A child turns a toy robot on with a small slider in its back, and this knob links the finger to a slide switch inside. Measured back from the circuit board's rear face, the switch's body is 8.6 x 4.4 mm and 4.5 mm high, its lever is 2 x 1.5 mm, ends at 8.5 mm and travels 2 mm sideways, and the shell's wall runs from about 7.7 to 9.3 mm with a slot 9 mm long and 4.6 mm high; screw bosses 4.2 mm thick stand 9.7 mm to each side of the slot's middle. The toy may fall on its back, and the blow must not reach the lever; the knob goes in from inside before the board, must not come out through the slot, and is needed 100,000 times a year.

A knob pressed on the lever would pass every blow into the switch. This one sits loose on the lever, and the wall keeps it in.

It is moulded in ABS along its stem. The stem is 4.2 mm thick and stands about 2.5 mm out of the wall, with a rounded end. A flange of 12 x 7.2 mm behind the wall is too large for the slot. At either end of the travel it still clears the screw bosses.

The lever enters a pocket of 2.15 x 1.65 mm, which gives it 0.15 mm of play in all. Beyond its tip, 0.8 mm stays free.

Two cheeks, 1 mm thick, reach from the flange past the switch's sides and end 0.15 mm above the board. In a fall they land on the board long before the pocket's floor meets the lever, so the lever and the switch's contacts are spared.

The part in build123d (millimetres):

```python
"""Switch knob. Along z, from the back of its flange. It sits loose on the lever, and the wall keeps it there."""

import math
from build123d import *

RIB_SLOPE = math.tan(math.radians(0.7))  # draft of ribs and bosses
GAP = 0.1  # between pieces that lie in one another
SWITCH_SLOT = 9
KNOB_D = 4.2
KNOB_SEAT = 29.6
KNOB_Y = 35.3
KNOB_FLANGE_W, CHEEK_T = 7.2, 1
BOARD_Y = 23.5
SWITCH_H = 4.5
LEVER_L = 4
LEVER_X = 2
LEVER_Y = 1.5


def spot(axis, station, a, b):
    """A point at a station on an axis, with its two other coordinates in their usual order."""
    return Vector({"x": (station, a, b), "y": (a, station, b), "z": (a, b, station)}[axis])


def rib(axis, across, high, small, large, slope=RIB_SLOPE):
    """A rib or window of a square section, widening by its draft from the station small toward large."""
    (a0, a1), (b0, b1), grow = sorted(across), sorted(high), slope * abs(large - small)
    ends = [Wire.make_polygon([spot(axis, s, a, b) for a, b in ((a0 - g, b0 - g), (a1 + g, b0 - g), (a1 + g, b1 + g), (a0 - g, b1 + g))]) for s, g in ((small, 0), (large, grow))]
    planes = [Face(Wire.make_polygon([p.center() for p in (a, b, d, c)])) for (a, b), (c, d) in zip(*[list(zip(v, v[1:] + v[:1])) for v in (list(w.vertices()) for w in ends)])]
    return Solid(Shell([*planes, *map(Face, ends)])).fix()


with BuildPart() as knob:
    with BuildSketch():
        RectangleRounded(SWITCH_SLOT + 3, KNOB_FLANGE_W, 1)
    extrude(amount=1)
    with BuildSketch(Plane.XY.offset(1)):
        Circle(KNOB_D / 2)
    extrude(amount=KNOB_Y - KNOB_SEAT - 1, taper=1)
    fillet(knob.edges().group_by(Axis.Z)[-1], 0.7)
    Box(LEVER_X + 1.5 * GAP, LEVER_Y + 1.5 * GAP, 2 * (BOARD_Y + SWITCH_H + LEVER_L + 0.8 - KNOB_SEAT), mode=Mode.SUBTRACT)
    for s in (1, -1):  # in a fall its cheeks land on the board, between the screws, before its pocket meets the lever
        edge = KNOB_FLANGE_W / 2 - 0.15
        add(rib("z", (-SWITCH_SLOT / 2, SWITCH_SLOT / 2), (s * (edge - CHEEK_T), s * edge), BOARD_Y + 1.5 * GAP - KNOB_SEAT, 0.5))

result = knob.part
```
